The frame of a vacuum lifter is a ladder, and this is its cross member: four to a frame, 800 a year.

The two rails are 60 mm square steel tubes with a 4 mm wall, 440 mm between centres. The member is welded between them. At two of the four places an 8 mm plate lies on top of rails and member alike and is welded to both, so their tops must be level.

Arms outside the rails carry suction pads. Each pad pulls with 981 N, at up to 207 mm from the rail's centre, and twists the rail; assume that one member takes all of it, and allow for twice the load if half the pads fail.

Two vacuum hoses cross below, 165 mm to one side of the middle and 145 mm to the other. They hang in push-in rings that need a 6.5 mm hole and are sold for 3 and 4 mm walls. The frame is painted and works outdoors.

With half the pads lost, the twist is 2 × 981 × 0.207 = 406 N m. A 60 mm square tube with a 3 mm wall has a section modulus of about 11,700 mm³, so the stress is 35 MPa. Strength does not set the size: the 60 mm height does, because it brings the top level with the rails for the plate. The 3 mm wall suits the hose rings and welds well to the 4 mm rails.

The tube is S355, sawn square to 380 mm, the clear distance between the rails. The side walls butt on the rails' flat sides, so no end needs shaping. The top and bottom walls, which carry the bending, meet the rails' corners, which are rounded to 6 mm: there a gap opens from 0.8 mm at the wall's inside to 6 mm at its outside. The weld must fill this groove, and is ground flush where the plate lies on it.

Two 6.5 mm holes in the underside, at 165 and 145 mm from the middle, take the hose rings. They have a second use: the rails close both ends, and the hot air needs a way out during welding. So all four members get the holes, also where no hose crosses.

CAD program (build123d, mm):

```python
"""Rung, along z from its middle, with its underside toward -x. The holes for the hose rings also vent it while it is welded."""

from build123d import *

TUBE = 60
TUBE_R = 6
TUBE_WALL = 3
RAIL_X = 220
RUNG_LENGTH = 2 * RAIL_X - TUBE
HOSE_LANES = (165, -145)
HOSE_RING_HOLE = 6.5
UP = (Align.CENTER, Align.CENTER, Align.MIN)
CUT = Mode.SUBTRACT
X, Y, Z = Vector(1, 0, 0), Vector(0, 1, 0), Vector(0, 0, 1)


def at(x, y, z, along=Z, x_dir=None):
    """A place whose z axis points along the given way."""
    return Plane((x, y, z), x_dir or (Y if abs(along.X) > 0.5 else X), along).location


def rod(d, length, start=(0, 0, 0), along=Z, mode=Mode.ADD):
    with Locations(at(*start, along)):
        Cylinder(d / 2, length, align=UP, mode=mode)


def tube_section(w, h, wall, r):
    with BuildSketch() as section:
        RectangleRounded(w, h, r)
        RectangleRounded(w - 2 * wall, h - 2 * wall, r - wall, mode=CUT)
    return section.sketch


with BuildPart() as part:
    extrude(tube_section(TUBE, TUBE, TUBE_WALL, TUBE_R), RUNG_LENGTH / 2, both=True)
    for z in HOSE_LANES:
        rod(HOSE_RING_HOLE, TUBE / 2, (0, 0, z), -X, CUT)

result = part.part
```
